The cutting head of a portable gas cutter is built on this part, which hinges on the end of an arm. 300 a year.

Datum: torch axis x = y = 0; top joint face z = 0; the hinge lies towards -y.

- A drive cartridge, 44 mm in diameter, enters from above. Its shoulder rests at z = -74.5 and its 40 mm nose continues down. An M3 screw enters it from -x at z = -28.5, and leads leave at z = -38.
- Idler, 31.2 mm across, on a replaceable 6 mm pin at y = -35.2, reaching z = -10.9. Pinion, 15.2 mm across, at y = -56.8, reaching z = -16.5.
- Gear case: M3 at x = ±19, y = -79.5 and -31; 3 mm dowels at x = ±19, y = -64.8.
- Torch holder: M4 at (±18.5, 18.5) and (-18.5, -18.5).
- Hinge: 8 mm pin along x at y = -92, z = -10, through a barrel 27.8 mm wide.
- A stop screw pushes with 53 N at y = -104, z = -67.
- Radiant heat and spatter from below.

Housing, gear deck, hinge and stop have to be one stiff piece, and 300 a year suits a sand casting in A356, with the cartridge's room bored from solid. Deck, pockets, bores and dowel holes are machined in one set-up, so the centre distance of 35.2 mm does not depend on re-clamping. The 21.6 mm to the pinion also depends on the gear case, which the dowels locate.

The housing is 50 mm outside and bored 44 mm, which leaves a 3 mm wall. A 4 mm lip at the bottom carries the cartridge.

The idler's pocket is 33 mm and the pinion's 18 mm, each clear of its teeth. An 8 mm rib under the deck gives depth for the idler pin's bore. A 4 mm hole from below lets a punch drive the pin out.

At the hinge, two 10 mm ears stand 28 mm apart, 0.1 mm clear of the barrel on each side. A heel 26 mm wide runs down from the deck to the stop screw. Its 57 mm below the hinge keeps the stop force low.

The part in FreeCAD (millimetres):

```python
"""Head body. Heights are measured from the plate being cut: the top joint face, z = 0 in the brief, lies at z = 160 here."""

import math

import FreeCAD as App
import Part
from FreeCAD import Vector

DOWN = Vector(0, 0, -1)
RIGHT = Vector(1, 0, 0)
XY = (Vector(1, 0, 0), Vector(0, 1, 0))
XZ = (Vector(1, 0, 0), Vector(0, 0, 1))
YZ = (Vector(0, 1, 0), Vector(0, 0, 1))
COARSE = {2: 0.4, 3: 0.5, 4: 0.7, 5: 0.8, 6: 1, 8: 1.25, 10: 1.5, 12: 1.75}
CLEAR = {2: 2.2, 3: 3.4, 4: 4.5, 5: 5.5, 6: 6.6, 8: 9}
DRAFT = 1.3
STOCK = 1.5
CAST_EDGE = 1.5
LEAD = 0.5
HINGE_Y = -92
HINGE_Z = 150
HINGE_R = 10
HINGE_PIN_D = 8
BRACKET_W = 26
MODULE = 0.8
PINION_TEETH = 17
IDLER_TEETH = 37
WHEEL_TEETH = 51
IDLER_Y = -MODULE * (WHEEL_TEETH + IDLER_TEETH) / 2
MOTOR_Y = IDLER_Y - MODULE * (IDLER_TEETH + PINION_TEETH) / 2
IDLER_FLOOR_Z = 149
PINION_FLOOR_Z = 142.5
IDLER_PIN_D = 6
SOLE_NOSE_D = 40
SHELL_D = 44
SHELL_SCREW_Z = 131.5
COIL_LEAD_Z = 122
HEAD_W, HEAD_LOW_Z, HEAD_TOP_Z, HOUSING_D, HOUSING_LOW_Z, HOUSING_LIP = 48, 140, 160, 50, 81.5, 4
HEAD_RIB_Z, KNOCK_OUT_D = 128, 4
FORK_GAP, FORK_END_Y, FORK_R, HEEL_Y, HEEL_T, TOE_Y, TOE_LOW_Z, TOE_TOP_Z = 28, -77, 4.5, -85, 8, -104, 88, 100
CASE_SCREW_X = 19
CASE_SCREW_YS = (-79.5, -31)
HOLDER_SCREW = 18.5


class Holes:
    def __init__(self, kind, d, depth, at, way=DOWN, through=False):
        self.kind, self.d, self.depth = kind, d, depth
        self.at, self.way, self.through = at, way, through


def rod(d, length, at):
    return Part.makeCylinder(d / 2, length, Vector(*at))


def block(xs, ys, zs):
    return Part.makeBox(abs(xs[1] - xs[0]), abs(ys[1] - ys[0]), abs(zs[1] - zs[0]), Vector(min(xs), min(ys), min(zs)))


def outline(plane, *corners, lift=0):
    """A closed polygon wire; a third number rounds that corner."""
    x, y = plane
    points = [x * c[0] + y * c[1] + x.cross(y) * lift for c in corners]
    count = len(points)
    runs = []
    for i, c in enumerate(corners):
        p = points[i]
        if len(c) > 2:
            r = c[2]
            a = (points[i - 1] - p).normalize()
            b = (points[(i + 1) % count] - p).normalize()
            half = a.getAngle(b) / 2
            reach = r / math.tan(half)
            middle = p + (a + b).normalize() * (r / math.sin(half) - r)
            runs.append((p + a * reach, middle, p + b * reach))
        else:
            runs.append((p,))
    edges = []
    for i, run in enumerate(runs):
        if len(run) == 3:
            edges.append(Part.Arc(*run).toShape())
        edges.append(Part.LineSegment(run[-1], runs[(i + 1) % count][0]).toShape())
    return Part.Wire(edges)


def oblong(us, vs, r=0):
    return [(u, v, r) if r else (u, v) for u, v in ((us[0], vs[0]), (us[1], vs[0]), (us[1], vs[1]), (us[0], vs[1]))]


def inset(corners, d):
    """The corners of a counterclockwise outline, moved in by d."""
    moved = []
    for i, c in enumerate(corners):
        before, after = corners[i - 1], corners[(i + 1) % len(corners)]
        a = Vector(c[0] - before[0], c[1] - before[1], 0).normalize()
        b = Vector(after[0] - c[0], after[1] - c[1], 0).normalize()
        scale = d / (1 + a.dot(b))
        corner = (c[0] - (a.y + b.y) * scale, c[1] + (a.x + b.x) * scale)
        if len(c) > 2:
            corner += (c[2] - d if a.cross(b).z > 0 else c[2] + d,)
        moved.append(corner)
    return moved


def drafted(corners, amount, edge=CAST_EDGE, draft=DRAFT):
    """A cast body that narrows both ways from the parting at x = 0, with rounded far edges."""
    far = inset(corners, amount * math.tan(math.radians(draft)))
    body = Part.makeLoft([outline(YZ, *corners), outline(YZ, *far, lift=amount)], True, True)
    body = body.makeFillet(edge, [e for e in body.Edges if e.CenterOfMass.x > amount - 0.01])
    return body.fuse(body.mirror(Vector(0, 0, 0), Vector(1, 0, 0))).removeSplitter()


def turned(*corners):
    """A solid of revolution about z."""
    return Part.Face(outline(XZ, *corners)).revolve(Vector(0, 0, 0), Vector(0, 0, 1), 360)


def boss(d, length, at, edge=CAST_EDGE):
    """A round cast boss that lies in the parting, with drafted ends."""
    cone = d / 2 * math.tan(math.radians(2 * DRAFT))
    body = turned((0, -cone), (d / 2, 0, edge), (d / 2, length, edge), (0, length + cone))
    return body.translated(Vector(*at))


def inside_corner(part, near):
    """The run of inside edges that passes nearest to a point."""
    hollow = []
    for edge in part.Edges:
        faces = part.ancestorsOfType(edge, Part.Face)
        if len(faces) != 2:
            continue
        middle = edge.discretize(3)[1]
        a, b = [face.normalAt(*face.Surface.parameter(middle)) for face in faces]
        if a.dot(b) < 0.9:
            probe = middle + (a - b).normalize() * 0.2 + (a + b).normalize() * 0.01
            if part.isInside(probe, 1e-6, True):
                hollow.append(edge)
    target = Part.Vertex(Vector(*near))
    run = [min(hollow, key=lambda edge: edge.distToShape(target)[0])]
    for edge in run:
        run += [other for other in hollow if other not in run
                and any(p.Point.distanceToPoint(q.Point) < 1e-3 for p in edge.Vertexes for q in other.Vertexes)]
    return run


def tap_drill(holes):
    """Diameter and depth of the hole that the tap cuts into."""
    pitch = COARSE[holes.d]
    return math.ceil(round((holes.d - pitch) * 10, 3)) / 10, holes.depth + 2.5 * pitch


def cutter(holes):
    """One of these holes as a solid, along +z from its mouth; a seat has a lead-in, a blind hole the drill's point."""
    r, depth, over = holes.d / 2, holes.depth, 0.01
    side = [(r, -over), (r, depth)]
    if holes.kind in ("ream", "bore"):
        side = [(r + LEAD + over, -over), (r, LEAD), (r, depth)]
    if holes.kind == "tap":
        core, deep = tap_drill(holes)
        side += [(core / 2, depth), (core / 2, deep)]
    if holes.kind == "ream" and not holes.through:
        side += [(r - 0.1, depth), (r - 0.1, depth + 1)]
    point = 0 if holes.through or holes.kind in ("flat", "bore") else 0.6 * side[-1][0]
    return turned((0, -over), *side, (0, side[-1][1] + point))


def drill(part, *sets):
    tools = []
    for holes in sets:
        tool = cutter(holes)
        for at in holes.at:
            place = App.Placement(Vector(*at), App.Rotation(Vector(0, 0, 1), holes.way))
            tools.append(tool.transformed(place.toMatrix()))
    return part.cut(tools)


CASE_SCREWS = [(side * CASE_SCREW_X, y) for y in CASE_SCREW_YS for side in (-1, 1)]
HOLDER_SCREWS = [(HOLDER_SCREW, HOLDER_SCREW), (-HOLDER_SCREW, HOLDER_SCREW), (-HOLDER_SCREW, -HOLDER_SCREW)]
DOWELS = [(side * CASE_SCREW_X, MOTOR_Y - 8, HEAD_TOP_Z) for side in (-1, 1)]
IDLER_POCKET_D, PINION_POCKET_D = MODULE * (IDLER_TEETH + 2) + 1.8, MODULE * (PINION_TEETH + 2) + 2.8
HEAD_SHELL_BORE = Holes("bore", SHELL_D, HEAD_TOP_Z - HOUSING_LOW_Z - HOUSING_LIP, [(0, 0, HEAD_TOP_Z)])
HEAD_LIP = Holes("flat", SOLE_NOSE_D + 0.5, HEAD_TOP_Z - HOUSING_LOW_Z + 2, [(0, 0, HEAD_TOP_Z)], DOWN, True)
HEAD_IDLER_BORE = Holes("ream", IDLER_PIN_D, 10, [(0, IDLER_Y, IDLER_FLOOR_Z)])
HEAD_KNOCK_OUT = Holes("drill", KNOCK_OUT_D, IDLER_FLOOR_Z - HEAD_RIB_Z, HEAD_IDLER_BORE.at, DOWN, True)  # a punch drives the idler's pin out
HEAD_DOWEL_HOLES = Holes("ream", 3, 5, DOWELS)
HEAD_CASE_TAPS = Holes("tap", 3, 7, [(*p, HEAD_TOP_Z) for p in CASE_SCREWS])
HEAD_HOLDER_TAPS = Holes("tap", 4, 7, [(*p, HEAD_TOP_Z) for p in HOLDER_SCREWS])
HEAD_PIN_BORE = Holes("ream", HINGE_PIN_D, HEAD_W, [(-HEAD_W / 2, HINGE_Y, HINGE_Z)], RIGHT, True)
HEAD_SHELL_HOLE = Holes("drill", CLEAR[3], 5, [(-HOUSING_D / 2, 0, SHELL_SCREW_Z)], RIGHT, True)
HEAD_LEAD_HOLE = Holes("drill", 6, 5, [(-HOUSING_D / 2, 0, COIL_LEAD_Z)], RIGHT, True)


def head_casting():
    top, back, half = HEAD_TOP_Z + STOCK + 0.5, HOLDER_SCREW + 6, HEAD_W / 2
    deck = [(HINGE_Y - HINGE_R, HEAD_LOW_Z, HINGE_R - 0.2), (-8, HEAD_LOW_Z, 10), (2, HEAD_LOW_Z + 7, 10), (back + 2, HEAD_LOW_Z + 7),
            (back + 2, top), (HINGE_Y + 7, top, 6), (HINGE_Y + 3, HEAD_TOP_Z, 6), (HINGE_Y - HINGE_R, HEAD_TOP_Z, HINGE_R - 0.2)]
    heel = [(TOE_Y, TOE_LOW_Z, 2.5), (HEEL_Y + HEEL_T, TOE_LOW_Z, 18), (HEEL_Y + HEEL_T, HEAD_LOW_Z - 16, 20), (FORK_END_Y + 8, HEAD_LOW_Z - 2),
            (FORK_END_Y + 8, HEAD_LOW_Z + 4), (HEEL_Y, HEAD_LOW_Z + 4), (HEEL_Y, TOE_TOP_Z, 8), (TOE_Y, TOE_TOP_Z - 2, 2.5)]
    plan = outline(XY, (-half - 1, HINGE_Y - 20), (half + 1, HINGE_Y - 20), (half + 1, back - 1, 7), (0, back), (-half - 1, back - 1, 7))
    head = drafted(deck, half).common(Part.Face(plan).extrude(Vector(0, 0, top + 1)))
    head = head.fuse(drafted(heel, BRACKET_W / 2))
    head = head.fuse(drafted(oblong((HEEL_Y + 4, -20), (HEAD_RIB_Z, HEAD_LOW_Z + 3)), 4))
    head = head.fuse(boss(HOUSING_D, top - HOUSING_LOW_Z, (0, 0, HOUSING_LOW_Z), 2.5))
    head = head.removeSplitter().Solids[0]
    return head.makeFillet(1.2, inside_corner(head, (0, -HOUSING_D / 2, HEAD_RIB_Z)))


head = head_casting()
head = head.cut(block((-30, 30), (HINGE_Y - 20, 30), (HEAD_TOP_Z, HEAD_TOP_Z + 6)))
fork = outline(XY, *oblong((-FORK_GAP / 2, FORK_GAP / 2), (HINGE_Y - 20, FORK_END_Y), FORK_R), lift=HEAD_LOW_Z - 1)
head = head.cut(Part.Face(fork).extrude(Vector(0, 0, 30)))
head = head.cut(rod(IDLER_POCKET_D, 15, (0, IDLER_Y, IDLER_FLOOR_Z)))
head = head.cut(rod(PINION_POCKET_D, 20, (0, MOTOR_Y, PINION_FLOOR_Z)))
head = drill(head, HEAD_LIP, HEAD_SHELL_BORE, HEAD_IDLER_BORE, HEAD_KNOCK_OUT, HEAD_DOWEL_HOLES, HEAD_CASE_TAPS, HEAD_HOLDER_TAPS, HEAD_PIN_BORE,
             HEAD_SHELL_HOLE, HEAD_LEAD_HOLE)

result = head.removeSplitter()
Part.show(result)
```
